- Closes the service opening in the top of a robot's plastic cover. Fitters open it to reach a fuse and the main board.
- Datum: middle of the opening, which is 104 mm across and 278 mm long in a flat top.
- Under the top, a steel ring has M3 threads at x = ±61 and y = 0 and ±147 mm.
- A foam gasket, 1 mm thick when squeezed, lies between cover and hatch.
- Payload rails stand on both sides, with their inner faces at x = ±76 mm. Payload frames rest on them 12 mm above the top and may cross the hatch.
- No payload rests on it, only a hand.
- Dust and splashing water, IP54. 100 a year.

The hatch has to press a gasket evenly and stay below the payload. A flat plate of 5052-H32 aluminium, 3 mm thick, does both: on its gasket it stands 4 mm above the cover, 8 mm under the payload frames.

At 136 × 310 mm it laps the opening by 16 mm all round, enough for the gasket and a row of screws, and it stays 8 mm clear of each rail. The 8 mm corner radii leave no sharp points.

Six countersunk M3 screws hold it, so no head stands up under a payload. The 3 mm plate takes the 1.9 mm deep heads and keeps a straight hole below them.

The outline is laser-cut. Hands and sleeves pass over this edge, so a mill breaks both rims by 0.3 mm before powder coating.

The model, in CadQuery:

```python
"""Hatch. z = 0 is its underside, which lies on the gasket, 1 mm above the cover's top."""

import cadquery as cq

SIDES = (1, -1)
CLEAR = {3: 3.4, 4: 4.5, 5: 5.5, 6: 6.6, 8: 9, 10: 10.5}  # clearance holes
EDGE_BREAK = 0.3  # milled on both rims of the outline
HATCH_W = 136
HATCH_L = 310
HATCH_T = 3
HATCH_R = 8
HATCH_SCREW_IN = 7
HATCH_SCREWS = [(s * (HATCH_W / 2 - HATCH_SCREW_IN), k * (HATCH_L / 2 - HATCH_SCREW_IN - 1))
                for s in SIDES for k in (-1, 0, 1)]


result = (
    cq.Workplane("XY")
    .box(HATCH_W, HATCH_L, HATCH_T, centered=(True, True, False))
    .edges("|Z").fillet(HATCH_R)
    .faces("|Z").edges().chamfer(EDGE_BREAK)
    .faces(">Z").workplane(origin=(0, 0, HATCH_T))
    .pushPoints(HATCH_SCREWS)
    .cskHole(CLEAR[3], 2.24 * 3, 90)
)
```
